A servo motor drives the first axis of a robot through a spur pair. This part is the small gear on the motor's shaft. Lengths are in mm from the shaft's shoulder.

- Shaft: 24 across, 32 long, with an 8 wide parallel key and an M8 thread in its end. The end screw has a flange 31 across.
- Mating wheel: 100 teeth, module 2, 20° pressure angle, 125 from the shaft's axis. Its teeth lie from 16 to 36.
- Room: a bore 60 across that ends at 40.
- Torque: 13.5 N m steady, 28 N m peak, both ways, at up to 4,000 rpm in grease.
- Backlash of the pair: about 0.12 mm.
- The shop can hob, broach and nitride, but can't grind teeth.
- Quantity: 1,500 a year.

The 125 mm centre distance with a 100-tooth wheel of module 2 leaves 25 teeth. The tips are 54 mm across, 3 mm clear of the bore all round.

Without a gear grinder, the teeth must not move after cutting. I use 42CrMo4, tempered first, finish-hobbed on the ground bore and then gas-nitrided, which needs no quench. At peak, 28 N m / 25 mm = 1.1 kN bends the tooth roots with only about 80 MPa.

The teeth are 22 mm wide and run from 15 to 37 mm, so they overlap the wheel by 1 mm at each side. A plain hub, 38 mm across, fills the length up to the shaft's shoulder.

The end screw's flange sits in a 33 mm recess whose floor lies at 32.5 mm. That is 0.5 mm past the shaft's end, so the screw clamps the gear and not the shaft.

The part in CadQuery (millimetres):

```python
"""J1 pinion."""

import math
import cadquery as cq

SHOULDER_L = 8
BACKLASH = 0.06
KEY_DEPTH = {4: 1.8, 5: 2.3, 8: 3.3}  # DIN 6885, in the hub

# AC servo motor
shaft, reach, key = 24, 40, 8

# The pinion keyed on a motor
module, pinion, width = 2, 25, 20
long = 37
teeth = long - width - 2
hub = shaft + 14
counterbore = shaft + 9
pinion_seat = reach - SHOULDER_L + 0.5  # Where the end screw bears: just past the shaft's end, so that it clamps the hub.
edge = 0.5  # every free edge has a lead-in


def polar(r, angle):
    return r * math.cos(math.radians(angle)), r * math.sin(math.radians(angle))


def gear_outline(module, teeth):
    """Involute teeth of 20 degrees, the first on +x."""
    # The gears are finish-hobbed in steel tempered to 30 HRC, and then gas-nitrided 0.3 deep to 600 HV, with no quench to move their teeth;
    pitch, base = module * teeth / 2, module * teeth / 2 * math.cos(math.radians(20))
    tip, root = pitch + module, pitch - 1.25 * module
    roll = lambda r: math.tan(math.acos(base / r)) - math.acos(base / r)
    half = lambda r: math.degrees(math.pi / (2 * teeth) - BACKLASH / (2 * pitch) + roll(pitch) - roll(max(r, base)))
    low, step = max(root, base), 360 / teeth
    flank = (low + tip) / 2
    outline = cq.Workplane("XY").moveTo(*polar(root, -half(root)))
    for k in range(teeth):
        mid = 360 * k / teeth
        if low > root:
            outline = outline.lineTo(*polar(low, mid - half(low)))
        outline = (
            outline
            .threePointArc(polar(flank, mid - half(flank)), polar(tip, mid - half(tip)))
            .threePointArc(polar(tip, mid), polar(tip, mid + half(tip)))
            .threePointArc(polar(flank, mid + half(flank)), polar(low, mid + half(low)))
        )
        if low > root:
            outline = outline.lineTo(*polar(root, mid + half(root)))
        outline = outline.threePointArc(polar(root, mid + step / 2), polar(root, mid + step - half(root)))
    return outline.close()


gear = gear_outline(module, pinion).extrude(long - teeth).translate((0, 0, teeth))

hub_body = (
    cq.Workplane("XZ")
    .polyline([(0, 0), (hub / 2 - edge, 0), (hub / 2, edge), (hub / 2, teeth), (0, teeth)])
    .close()
    .revolve(360, (0, 0, 0), (0, 1, 0))
)

bore = (
    cq.Workplane("XZ")
    .polyline([
        (0, 0),
        (shaft / 2 + edge, 0),
        (shaft / 2, edge),
        (shaft / 2, pinion_seat - edge),
        (shaft / 2 + edge, pinion_seat),
        (counterbore / 2, pinion_seat),
        (counterbore / 2, long - edge),
        (counterbore / 2 + edge, long),
        (0, long),
    ])
    .close()
    .revolve(360, (0, 0, 0), (0, 1, 0))
)

keyway = cq.Workplane("XY").box(shaft / 2 + KEY_DEPTH[key], key, long, centered=(False, True, False))

result = gear.union(hub_body).cut(bore).cut(keyway)
```
